- Carries torque from a hand chain hoist's screw brake, through the hollow chain sheave, to the gears. Datum: chain's plane, z toward the lever.
- Sheave: 22 mm bore, z -71.3 to 32.3; the shaft enters from the gear end and turns in it.
- Two 34-tooth wheels, module 2, 25°, z -87.6 to -72.1, axes 44 mm to either side; ratio 34:9. A fixed plate lies at z -89.4.
- Brake hub: hexagon bore 18.3 mm across flats, z 32.7 to 49.7, pushed toward the gears with 8.8 kN.
- Brake nut: right-hand trapezoidal thread, 18 mm, eight starts, lead 16 mm, 16 mm inside, z 52.7 to 74.
- Stop cam and spring holder: hexagon holes 13.7 mm across flats, z 76 to 96; an M8 nut seats at z 98.
- Torque: 126 N m lifting; 403 N m held once.
- Greased, -30 to +45 °C.
- 6,000 a year.

Everything in front of the pinion has to pass the sheave's 22 mm bore, so the shaft steps down toward the lever: 21.92 mm journal, hub hexagon, 18 mm thread, small hexagon, M8. The small hexagon's corners are turned to 15.3 mm, so the brake nut slides over them.

The hub rests on the step between journal and hexagon: 8.8 kN on 88 mm² is 100 MPa.

The shaft is turned from 20MnCr5, hobbed, case-hardened and ground. At 25°, a pinion of under 12 teeth is undercut unless it is shifted, so the nine teeth have a profile shift of 0.5. They are 16.6 mm long and overlap the wheels at both ends. Their 23.5 mm tips cannot enter the bore, which stops the shaft from moving toward the lever.

The journal is thicker than the tooth roots, so the hob runs out into a 16 mm long neck of 14.9 mm diameter. It is the weakest section under full torque: 16 × 403,000/(π × 14.9³) = 620 MPa in shear at 403 N m, to be tested. Its corners have 2 mm radii.

CAD program (build123d, mm):

```python
"""Pinion shaft."""

from math import acos, cos, degrees, hypot, pi, radians, sin, tan
from build123d import *

UP = (Align.CENTER, Align.CENTER, Align.MIN)
PLAY = 0.3
FIT = 0.08
SHAFT_D = 22
PLATE_T = 6
INNER_Z = 24
OUTER_Z = INNER_Z + PLATE_T
BUSH_FLANGE = 3
SHEAVE_FRONT = OUTER_Z + 2.3
GEAR_Z = OUTER_Z + BUSH_FLANGE + PLAY
PINION = (2, 9, 0.5, 23.5, 25)
BACKLASH = 0.12
LOAD_GEAR_W = 38
WHEEL_W = 15.5
SHEAVE_END = GEAR_Z + LOAD_GEAR_W
WHEEL_Z = SHEAVE_END + 0.8
PINION_NECK, NECK_R = 16, 2  # where the hob runs out: length, and radius of the neck's corners
DISC_T = 3.6
HUB_Z = SHEAVE_FRONT + 0.4
HUB_FLANGE = 5
HUB_L = 17
HUB_FLATS = 18.3
HUB_CORNERS = 20.8
RATCHET_T = 5.6
RATCHET_Z = HUB_Z + HUB_FLANGE + DISC_T
THREAD_D = 18
THREAD_P = 2
STARTS = 8
THREAD_PLAY = 0.25
LEAD = STARTS * THREAD_P
CHANGE_Z = RATCHET_Z + RATCHET_T + DISC_T
CAM_Z = 76
KEY_D, KEY_FLATS = 15.3, 13.5  # six flats and eight starts set the stop cam in steps of 15 degrees
NUT_Z, SHAFT_M, SHAFT_END = 98, 8, 109
HOLDER_WEB = 2


def polar(r, angle, at=(0, 0)):
    return at[0] + r * cos(radians(angle)), at[1] + r * sin(radians(angle))


def outline(corners):
    """A face from corners (x, y) or (x, y, radius)."""
    with BuildSketch() as face:
        with BuildLine():
            Polyline([c[:2] for c in corners], close=True)
        make_face()
        for x, y, r in (c for c in corners if len(c) == 3):
            fillet(face.vertices().sort_by_distance((x, y, 0))[0], r)
    return face.sketch


def turned(profile):
    """A round body about z from corners (r, z)."""
    with BuildPart() as body:
        with BuildSketch(Plane.XZ):
            add(outline(profile))
        revolve()
    return body.part


def ring(bore, d, length):
    return turned([(bore / 2, 0), (d / 2, 0), (d / 2, length), (bore / 2, length)])


def teeth(module, count, shift, tip, pressure, thinner=BACKLASH, root=None, corner=0.3):
    """An involute outline with a tooth on +x."""
    alpha, pitch = radians(pressure), module * count / 2
    base, root = pitch * cos(alpha), root or pitch + (shift - 1.25) * module
    half = (module * (pi / 2 + 2 * shift * tan(alpha)) - thinner) / 2 / pitch + tan(alpha) - alpha
    radii = [max(base, root) + (tip / 2 - max(base, root)) * f for f in (0, 0.08, 0.3, 0.6, 1)]
    flank = [(r, degrees(half - tan(acos(base / r)) + acos(base / r))) for r in radii]
    foot, step = flank[0][1], 360 / count
    with BuildSketch() as face:
        with BuildLine():
            for at in (k * step for k in range(count)):
                for side in (-1, 1):
                    Spline([polar(r, at + side * a) for r, a in flank])
                    if root < base:
                        Line(polar(root, at + side * foot), polar(base, at + side * foot))
                CenterArc((0, 0), tip / 2, at - flank[-1][1], 2 * flank[-1][1])
                CenterArc((0, 0), root, at + foot, step - 2 * foot)
        make_face()
        fillet([v for v in face.vertices() if hypot(v.X, v.Y) < root + 0.01], corner * module)
    return face.sketch


def gaps(gear, start, end):
    """What a hob takes from a blank between two heights."""
    with BuildPart() as cut:
        with BuildSketch(Plane.XY.offset(start)):
            Circle(gear[3] / 2 + 1)
            add(teeth(*gear[:3], gear[3] + 0.1, gear[4]), mode=Mode.SUBTRACT)
        extrude(amount=end - start)
    return cut.part


def root_r(gear):
    return gear[0] * (gear[1] / 2 + gear[2] - 1.25)


def ridge_width(r):
    return THREAD_P / 2 + 2 * (THREAD_D / 2 - THREAD_P / 4 - r) * tan(radians(15))


def brake_thread(minor, major, thicker, start, end):
    """The screw of the brake between two heights: eight right-hand trapezoidal ridges."""
    def half(r):
        return (ridge_width(r) + thicker) * 180 / LEAD

    with BuildSketch(Plane.XY.offset(start)) as section:
        with BuildLine():
            for at in (360 * (k / STARTS + start / LEAD) for k in range(STARTS)):
                for side in (-1, 1):
                    ThreePointArc([polar(r, at + side * half(r)) for r in (minor / 2, (minor + major) / 4, major / 2)])
                CenterArc((0, 0), major / 2, at - half(major / 2), 2 * half(major / 2))
                CenterArc((0, 0), minor / 2, at + half(minor / 2), 360 / STARTS - 2 * half(minor / 2))
        make_face()
    return Solid.extrude_linear_with_rotation(section.sketch.face(), (0, 0, start), (0, 0, end - start), 360 * (end - start) / LEAD)


SHAFT_R, PINION_Z, THREAD_Z, KEY_END = (SHAFT_D - FIT) / 2, -SHEAVE_END - 0.2, HUB_Z + HUB_L + 6, NUT_Z - HOLDER_WEB
PINION_END, THREAD_NECK = -WHEEL_Z - WHEEL_W - 0.5, THREAD_D - THREAD_P - 0.7
SHAFT = [(0, PINION_END), (PINION[3] / 2, PINION_END), (PINION[3] / 2, PINION_Z), (SHAFT_R, PINION_Z), (SHAFT_R, HUB_Z), (HUB_CORNERS / 2, HUB_Z),
         (HUB_CORNERS / 2, HUB_Z + HUB_L - 1.4), (THREAD_D / 2, HUB_Z + HUB_L), (THREAD_D / 2, CAM_Z), (KEY_D / 2, CAM_Z), (KEY_D / 2, KEY_END),
         (SHAFT_M / 2, KEY_END), (SHAFT_M / 2, SHAFT_END - 1), (SHAFT_M / 2 - 1, SHAFT_END), (0, SHAFT_END)]
HOB_NECK = [(15, PINION_Z), (root_r(PINION) - 0.05, PINION_Z, NECK_R), (root_r(PINION) - 0.05, PINION_Z + PINION_NECK, NECK_R), (15, PINION_Z + PINION_NECK)]
SHAFT_NECKS = [(THREAD_NECK, HUB_Z + HUB_L, 6), (6.4, KEY_END, 2)]  # diameter, from, width
SHAFT_FLATS = [(HUB_FLATS - FIT, HUB_Z), (KEY_FLATS, CAM_Z)]  # hexagons: across, from

with BuildPart() as shaft:
    add(turned(SHAFT))
    add(turned(HOB_NECK), mode=Mode.SUBTRACT)
    for d, z, width in SHAFT_NECKS + [(THREAD_NECK, THREAD_Z, CAM_Z - THREAD_Z)]:
        with Locations((0, 0, z)):
            add(ring(d, 30, width), mode=Mode.SUBTRACT)
    add(gaps(PINION, PINION_END, PINION_Z + NECK_R), mode=Mode.SUBTRACT)
    for flats, z in SHAFT_FLATS:
        with Locations((0, 0, z)), PolarLocations(flats / 2 + 2, 6):
            Box(4, flats, SHAFT_END - z, align=UP, mode=Mode.SUBTRACT)
    with Locations((0, 0, CHANGE_Z)):
        add(brake_thread(THREAD_D - THREAD_P - 2 * THREAD_PLAY, THREAD_D, -THREAD_PLAY, THREAD_Z - CHANGE_Z, CAM_Z - CHANGE_Z))

result = shaft.part
```
